- Eight of these keep an aluminium vacuum gate off the walls of its pocket when pressure leans on it.
- Seat in the gate: a blind bore 7.0 mm in diameter, 3.5 mm deep, with a groove 7.4 mm in diameter and 1.2 mm wide at its floor.
- Datum: the gate's face. The aluminium wall is 1.0 mm away.
- The gate must be free to lean 0.3 mm without touching, and must be stopped by 0.5 mm.
- Worst load: 1.15 kN on one pad, square to its face.
- Vacuum at 1e-8 mbar, 120 °C: no glue, no grease, no trapped gas, and no scratching of the wall.
- Number: 3,200 a year.

PEEK suits the vacuum at 120 °C and won't scratch aluminium. Turning makes all of the pad but a small slot across its inner end, with no mould to buy.

It stands 0.6 mm out of the gate, so 0.4 mm is left to the wall, in the middle of the allowed range. The face is 6 mm across with a 2 mm hole, or 25 mm². At 1.15 kN that is 46 MPa.

With no glue allowed, the pad holds in two ways. Its body is 7.09 mm in a 7.0 mm bore, a press fit. Near the inner end a ring of 7.25 mm is squeezed on the way in and springs out into the groove. The end tapers to 6.8 mm so that it starts easily.

The 2 mm hole runs right through, but alone it wouldn't vent the groove: the pad's flat end sits on the floor of the seat and would trap nearly 4 mm³ of gas round the ring. So the inner end has a slot right across, 0.5 mm wide and 0.3 mm deep, which joins the groove to the hole. The outer edge slopes back, so no sharp corner meets the wall.

The model, in CadQuery:

```python
"""Gate pad."""

import cadquery as cq

PAD_D, PAD_DEEP, PAD_PROUD, PAD_TIGHT, PAD_VENT = 7, 3.5, 0.6, 0.09, 2
PAD_RING = 7.25
SLOT_W, SLOT_DEEP = 0.5, 0.3  # across the inner end, to vent the groove round the ring
PAD_PROFILE = [(PAD_D - 0.2, -PAD_DEEP), (PAD_RING, 0.5 - PAD_DEEP), (PAD_RING, 0.9 - PAD_DEEP), (PAD_D + PAD_TIGHT, 1.1 - PAD_DEEP),
               (PAD_D + PAD_TIGHT, PAD_PROUD - 0.4), (PAD_D - 1, PAD_PROUD)]
profile = [(PAD_VENT, -PAD_DEEP), *PAD_PROFILE, (PAD_VENT, PAD_PROUD)]

result = (
    cq.Workplane("XZ")
    .polyline([(d / 2, z) for d, z in profile])
    .close()
    .revolve(360, (0, 0, 0), (0, 1, 0))
    .cut(cq.Workplane("XY").box(2 * PAD_D, SLOT_W, 2 * SLOT_DEEP).translate((0, 0, -PAD_DEEP)))
)
```
